An ultrasonic atomiser hangs in a disinfectant tank and must lift out through the lid together with its mist pipe, so a plug is needed that closes the lid and carries both; 200 a year. The lid is 12 mm thick, with a 70 mm bore chamfered 1 mm at the top, and other fittings leave a radius of 41 mm free above it. From the bore's axis, the atomiser of 0.35 kg hangs on two M4 spacers at x ±26; the PP mist pipe, 32 mm outside and 26 mm inside, stands at y −14; the cable's M12 × 1.5 gland sits at y +24. Inside there is fog of peroxide or hypochlorous acid at 5 mbar, and the plug itself must come out by hand.

Since the plug is pulled by hand, an O-ring in the bore seals it and no screw holds it down. I turn the body from PP rod, which stands the liquids and can be welded to the pipe.

The plug is 69.7 mm across, 0.3 mm under the bore, and as long as the lid is thick. Halfway down, a groove of 66 mm diameter and 3.15 mm width takes a 65 × 2.5 O-ring. In the 70 mm bore its cord is squeezed from 2.5 to 2 mm, or 20%. A 1 mm chamfer leads the plug in. The flange, 80 mm across and 5 mm thick, stops it on the lid.

The mist hole is 26 mm wide like the pipe, with a socket 4 mm deep that holds the pipe for welding. Two 4.5 mm holes take the atomiser's screws. All openings stay inside the groove's floor; the gland's comes nearest, with 3 mm left.

The model, in build123d:

```python
"""Atomiser cap."""

import math
from functools import cache
from build123d import *

def sin(degrees): return math.sin(math.radians(degrees))


def tan(degrees): return math.tan(math.radians(degrees))


SIDES = (1, -1)
CLEAR = {3: 3.4, 4: 4.5, 5: 5.5, 6: 6.6, 8: 9.0}
LID = (208, 188, 12)
SOCKET_DEPTH, SOCKET_PLAY = 4, 0.4
OUTLET = (0, 4)
OUTLET_D = 32
OUTLET_BORE = 26
FOG_AT = (0, 18)
FOG_BORE = 70
FOG_PLAY = 0.3
FOG_LEAD_IN = 1
FOG_FLANGE = (80, 5)
FOG_GROOVE = (66, 3.15)
FOG_OUTLET = (OUTLET[0] - FOG_AT[0], OUTLET[1] - FOG_AT[1])
FOG_GLAND = (0, 24)
FOG_GLAND_D = 12
ATOMISER_SCREWS = [(s * 26, 0) for s in SIDES]
SUB = Mode.SUBTRACT


def path(points, radii):
    """Lines through the points, with each inner corner rounded by its radius."""
    points, edges = [Vector(*p) for p in points], []
    last = points[0]
    for before, corner, after, r in zip(points, points[1:], points[2:], radii):
        a, b = (before - corner).normalized(), (after - corner).normalized()
        half = a.get_angle(b) / 2
        start, end = corner + a * (r / tan(half)), corner + b * (r / tan(half))
        edges.append(Edge.make_line(last, start))
        if r:
            edges.append(Edge.make_three_point_arc(start, corner + (a + b).normalized() * (r / sin(half) - r), end))
        last = end
    return edges + [Edge.make_line(last, points[-1])]


def outline(points, radii=None):
    """A closed outline whose first corner is sharp."""
    return Face(Wire(path([*points, points[0]], radii or [0] * len(points))))


def rods(points, d, start, end, plane=Plane.XY, mode=Mode.ADD):
    with BuildSketch(plane.offset(start)) as sketch:
        with Locations(*points):
            Circle(d / 2)
    extrude(sketch.sketch, end - start, mode=mode)


def holes(points, d, start, end, plane=Plane.XY):
    rods(points, d, start, end, plane, SUB)


def turned(face, mode=Mode.ADD):
    """Revolves a section drawn as (radius, z) about Z."""
    with BuildSketch(Plane.XZ) as sketch:
        add(face)
    revolve(sketch.sketch, Axis.Z, mode=mode)


@cache
def make_atomiser_cap():
    """It lifts out of the lid with the mist pipe, and brings the atomiser with it. The origin is on the bore's axis, at the lid's upper face."""
    (flange_d, t), (groove_d, groove_w), r, plug = FOG_FLANGE, FOG_GROOVE, (FOG_BORE - FOG_PLAY) / 2, LID[2]
    low, high = (-plug - groove_w) / 2, (groove_w - plug) / 2
    with BuildPart() as cap:
        turned(outline([(0, -plug), (r - FOG_LEAD_IN, -plug), (r, FOG_LEAD_IN - plug), (r, low), (groove_d / 2, low), (groove_d / 2, high), (r, high), (r, 0), (flange_d / 2, 0), (flange_d / 2, t), (0, t)]))
        holes([FOG_OUTLET], OUTLET_BORE, -plug, t)
        holes([FOG_OUTLET], OUTLET_D + SOCKET_PLAY, t - SOCKET_DEPTH, t)
        holes([FOG_GLAND], FOG_GLAND_D, -plug, t)
        holes(ATOMISER_SCREWS, CLEAR[4], -plug, t)
    return cap.part


result = make_atomiser_cap()
```
